We need the mount for a belt-drive motor inside a robot's upper arm. The motor has a 60 mm square frame, weighs 1.5 kg and hangs through a 64 mm square opening in the casting. Its front face is level with the casting's seats.

With the motor's axis as datum, u along the belt and v across it, the seats have four M4 threads at u = ±9 and v = ±38 mm. The motor has a 50 mm spigot and four M5 screws on a 70 mm circle at 45°, put in from behind; they reach 5 mm past its face. The belt pulls with up to 200 N and must be tensioned by moving the motor 2 mm either way along u. Its near edge runs 19 mm above the motor's face. Dry, under a cover; 400 a year.

The motor's screws come from behind, so the mount itself must hold their threads. Five millimetres of steel gives an M5 one full diameter of thread, all that the screws can use; aluminium would want more. I laser-cut it from S235, tap it and zinc it.

The plate lies flat across seats and motor face. A 50.3 mm hole centres the motor on its spigot. Four slots, 4.7 mm wide with 4 mm between their end centres, run along u and give the 2 mm either way. Clamped at a modest 3 kN each, four M4 screws hold 0.15 × 12 = 1.8 kN by friction, nine times the belt's pull.

The outline is 62 mm wide, just over the motor, and 91 mm long with round ends that leave about 3.5 mm outside the slots. With M4 heads on top it stands 9 mm high, 10 mm below the belt.

The part in OpenSCAD (millimetres):

```openscad
/* J3 motor plate. */

$fn = 192;

BOTH = [-1, 1];
CLEAR = 4.5;  // M4

// SERVO_400
frame = 60;
pilot = 50;
motor_circle = 70;
screw = 5;

TENSION = 4;
thickness = 5;
J3_EARS = [for (u = [-9, 9], s = BOTH) [u, s * 38]];

eps = 0.01;

module slot(length, width) {
    hull()
        for (s = BOTH)
            translate([s * length / 2, 0])
                circle(d = width);
}

// The plate slides to tension its belt.
module motor_plate_blank() {
    difference() {
        intersection() {
            circle(r = 45.5);
            square([frame + 2, 100], center = true);
        }
        circle(r = pilot / 2 + 0.15);
        for (ear = J3_EARS)
            translate(ear)
                slot(TENSION, CLEAR + 0.2);
    }
}

module motor_holes() {
    for (a = [45:90:315])
        rotate([0, 0, a])
            translate([motor_circle / 2, 0, -eps])
                cylinder(d = screw, h = thickness + 2 * eps);
}

difference() {
    linear_extrude(height = thickness)
        motor_plate_blank();
    motor_holes();
}
```
